Rear half of a toy robot's head, please. Datum: middle of the nod axis; x sideways, y back, z up; mm.

The front half meets it at y 0 on a full oval, x ±48, z -26.6 to 45.5. Its inner edge is rebated 1.4 deep, from 0.94 inside that oval. Its screw bosses end at y -11, at (±26.5, 36.4) and (±31, -15.4); 2.6 screws come from behind.

The neck ends in a level barrel, 31 wide and 32 high, reaching y 20, on a post 28 wide that drops from it. Trunnions of 8.3, stepped to 7 at their ends, stand out to x ±21.3, each with an O-ring of 1.5 cord on a 6 mm groove at x ±18.9. Separate saddles close them from the front with 2.2 screws at x ±18.6, z ±8. Neck lugs, x 14.5 to 19.6, have back faces at y 0 and reach z ±15.5. They must stop the nod 18 degrees back and 6 forward.

Ear pegs of 7.4 cross the seam at z 8.4. A lug 4 wide reaches 12.2 below each and stops at ±20 degrees.

Lifting by the head puts 3.6 N on each trunnion. 100,000 yearly.

The shell must be bearing, stop and cover at once. It is moulded in ABS with 2 mm walls, and a lip 1.2 mm high lines it up with the front half.

A recess open to the rear and below leaves room for barrel and post. Its inner wall carries two ribs, 3.8 mm wide, with half bores of 8.5 mm for the trunnions. The bore leaves 1.25 mm for the 1.5 mm O-ring, and that squeeze gives the friction which holds the nod.

The stops cost no extra pieces. Tipped back 18 degrees, the lower lugs reach 15.5 × sin 18° = 4.8 mm, where they meet the recess's inner wall. Forward, short ribs stop the upper lugs at 15.5 × sin 6° = 1.6 mm.

Half holes in the seam take the ear pegs, and notches 6 mm deep stop their lugs. Four tubes sink the screws to the front half's bosses, leaving 1.6 mm under each head.

The part in CadQuery (millimetres):

```python
"""Head rear."""

import cadquery as cq
from math import atan2, copysign, cos, pi, radians, sin, tan

WALL = 2.0
RIB_DRAFT = 0.6
LIP = (1.02, 1.94)
LIP_H = 1.2
BIG = dict(d=2.6, length=8, head=4.9, high=2.2, pilot=2.0, hole=2.8, boss=5.2)  # tapping screw 2.6 x 8
SMALL = dict(d=2.2, length=6.5, head=4.2, high=1.8, pilot=1.7, hole=2.4, boss=4.4)  # tapping screw 2.2 x 6.5
SEAT = 1.6  # plastic under a screw's head
BARREL_R = 16
BARREL_X = 15.5
TRUNNION_D, SADDLE_X, SADDLE_Z, TILT_RANGE, TILT_LUG = 8.5, 18.6, 8, (-18, 6), 15.5
HEAD_X, HEAD_LOW, HEAD_TOP, HEAD_FULL = 48, -26.6, 45.5, 4
NAPE_Y = 29
RECESS_X, RECESS_Z, RECESS_Y = 21, (-18, 19.5), 6.8
HEAD_SCREWS, HEAD_JOINT = [(26.5, 36.4), (-26.5, 36.4), (31, -15.4), (-31, -15.4)], -11
EAR_Z = 8.4
EAR_PEG, EAR_RANGE, EAR_LUG = 7.6, 20, (9.7, 12.2, 4)  # lug: from, to, width
OVAL = dict(periodic=True, parameters=list(range(33)), makeWire=True)


def lean(height, angle=RIB_DRAFT):
    return abs(height) * tan(radians(angle))


def both(half):
    """An outline that is alike on both sides, from its right half."""
    return [*half, *[(-u, v, r) for u, v, r in reversed(half) if u]]


def outline(plane, corners):
    """Draws a square-cornered polygon of (x, z, corner radius); its first corner is sharp."""
    plane = plane.moveTo(*corners[0][:2])
    for before, corner, after in zip(corners, corners[1:], corners[2:] + corners[:1]):
        point, r = cq.Vector(*corner[:2]), corner[2]
        start = point - (point - cq.Vector(*before[:2])).normalized() * r
        end = point + (cq.Vector(*after[:2]) - point).normalized() * r
        plane = plane.lineTo(start.x, start.y)
        if r:
            plane = plane.tangentArcPoint((end.x, end.y), relative=False)
    return plane.close()


def rib(x0, x1, z0, z1, root, tip):
    """A rectangle that has its size at the tip and thickens along y toward the root."""
    width, height, more = abs(x1 - x0), abs(z1 - z0), 2 * lean(tip - root)
    return (
        cq.Workplane("XZ", origin=((x0 + x1) / 2, tip, (z0 + z1) / 2))
        .rect(width, height)
        .workplane(offset=tip - root)
        .rect(width + more, height + more)
        .loft(ruled=True)
    )


def rod(at, y0, y1, d):
    """A drafted rod along y; it has its diameter at y1 and widens toward y0."""
    x, z = at
    cone = cq.Solid.makeCone(d / 2 + lean(y1 - y0), d / 2, abs(y1 - y0),
                             cq.Vector(x, y0, z), cq.Vector(0, copysign(1, y1 - y0), 0))
    return cq.Workplane(obj=cone)


def pilot(at, floor, screw):
    """The cored hole that a tapping screw cuts into, with its lead-in."""
    r = screw["pilot"] / 2 + 0.02
    return (
        cq.Workplane("XY", origin=(at[0], 0, at[1]))
        .polyline([(0, 0), (r + 0.3, 0), (r, 0.3), (r - lean(floor), floor), (0, floor)])
        .close()
        .revolve(360, (0, 0, 0), (0, 1, 0))
    )


def well(at, mouth, joint, screw=BIG):
    """The tube in which a screw's head sinks to the joint."""
    return rod(at, mouth, joint, screw["head"] + 2.4)


def lug_reach(angle, length, width):
    """How far the leading corner of a stop lug stands from its starting line, once turned by angle."""
    return length * sin(radians(angle)) + width / 2 * cos(radians(angle))


def head_seam(inset, chin=0):
    """The points of a full oval; chin draws its lower edge in further."""
    a, low, top = HEAD_X - inset, HEAD_LOW + inset + chin, HEAD_TOP - inset
    return [(a * copysign(abs(sin(t)) ** (2 / HEAD_FULL), sin(t)),
             (low + top) / 2 - (top - low) / 2 * copysign(abs(cos(t)) ** (2 / HEAD_FULL), cos(t)))
            for t in (atan2(copysign(abs(sin(s)) ** 1.75, sin(s)), copysign(abs(cos(s)) ** 1.75, cos(s)))
                      for s in (2 * pi * k / 32 for k in range(32)))]


def head_skin(inset=0):
    knee = NAPE_Y - 7 - inset * 0.4
    return (
        cq.Workplane("XZ")
        .spline(head_seam(inset), **OVAL)
        .workplane(offset=-knee)
        .spline(head_seam(inset + 1.6, 2.6), **OVAL)
        .workplane(offset=knee - (NAPE_Y - inset))
        .spline(head_seam(inset * 0.45 + 8.6, 1.6), **OVAL)
        .loft(ruled=True)
        .edges()
        .filter(lambda e: e.IsClosed() and e.Center().y > 1)
        .fillet(4.5 - inset)
    )


def nape_recess(wall=0):
    """The recess round the barrel and the neck's post; with a wall, the outside of its walls."""
    low, top = RECESS_Z[0] - wall, RECESS_Z[1] + wall
    foot, inner_r = HEAD_LOW - 8 - wall, max(1 - wall, 0.3)
    slot, side = BARREL_X + wall, RECESS_X + wall
    shape = both([(slot + 0.3, foot, 0), (slot + 0.3, low, inner_r), (side, low, 2.5 + wall), (side, top, 2.5 + wall)])
    rim = both([(slot + 0.8, foot, 0), (slot + 0.8, low - 1.2, inner_r),
                (side + 3.4, low - 1.2, 3 + wall), (side + 3.4, top + 2.2, 3 + wall)])
    start = RECESS_Y - wall
    recess = outline(cq.Workplane("XZ", origin=(0, start, 0)), shape)
    return outline(recess.workplane(offset=start - (NAPE_Y + 1)), rim).loft(ruled=True)


def barrel_window():
    return rib(-BARREL_X - 0.2, BARREL_X + 0.2, HEAD_LOW - 8, BARREL_R + 1.8, RECESS_Y + 1, -2)


floor = RECESS_Y - WALL
trim = head_skin(WALL / 2)

part = head_skin().cut(head_skin(WALL))
part = part.union(
    cq.Workplane("XZ").spline(head_seam(LIP[0]), **OVAL).spline(head_seam(LIP[1]), **OVAL).extrude(LIP_H)
)
part = part.union(nape_recess(WALL).intersect(trim))
for at in HEAD_SCREWS:
    part = part.union(well(at, 0, HEAD_JOINT)).union(well(at, NAPE_Y, HEAD_JOINT).intersect(trim))

for s in (1, -1):
    x = s * SADDLE_X
    part = part.union(rib(x - 1.9, x + 1.9, -SADDLE_Z, SADDLE_Z, floor + 1, 0))
    for t in (1, -1):
        part = part.union(rod((x, t * SADDLE_Z), floor + 1, 0, SMALL["boss"]))
    part = part.union(rib(x - 1.3, x + 1.3, TILT_LUG - 3, TILT_LUG + 1,
                          floor + 1, TILT_LUG * sin(radians(TILT_RANGE[1]))))  # the nod ends here
    for t in (1, -1):
        part = part.cut(pilot((x, t * SADDLE_Z), floor + 0.8, SMALL))

part = part.cut(nape_recess()).cut(barrel_window())
part = part.cut(cq.Workplane("YZ").circle(TRUNNION_D / 2).extrude(SADDLE_X + 3, both=True))

# For each ear the hole of its peg, and the notch whose ends stop its lug.
inner, outer, width = EAR_LUG
low, top = EAR_Z - outer - 0.4, EAR_Z - inner * cos(radians(EAR_RANGE)) + 1
for s in (1, -1):
    part = (
        part
        .cut(cq.Workplane("YZ", origin=(s * (HEAD_X - 4), 0, EAR_Z)).circle(EAR_PEG / 2).extrude(s * 6))
        .cut(cq.Workplane("XY").box(6, 3, EAR_PEG).translate((s * (HEAD_X - 1), -1.5, EAR_Z)))
        .cut(rib(s * (HEAD_X - 4), s * (HEAD_X + 2), low, top, -3, lug_reach(EAR_RANGE, outer, width)))
    )

for at in HEAD_SCREWS:
    part = part.cut(rod(at, NAPE_Y + 1, HEAD_JOINT + SEAT, BIG["head"] + 0.3))
part = part.cut(
    cq.Workplane("XZ", origin=(0, HEAD_JOINT, 0)).pushPoints(HEAD_SCREWS).circle(BIG["hole"] / 2).extrude(-2)
)

result = part
```
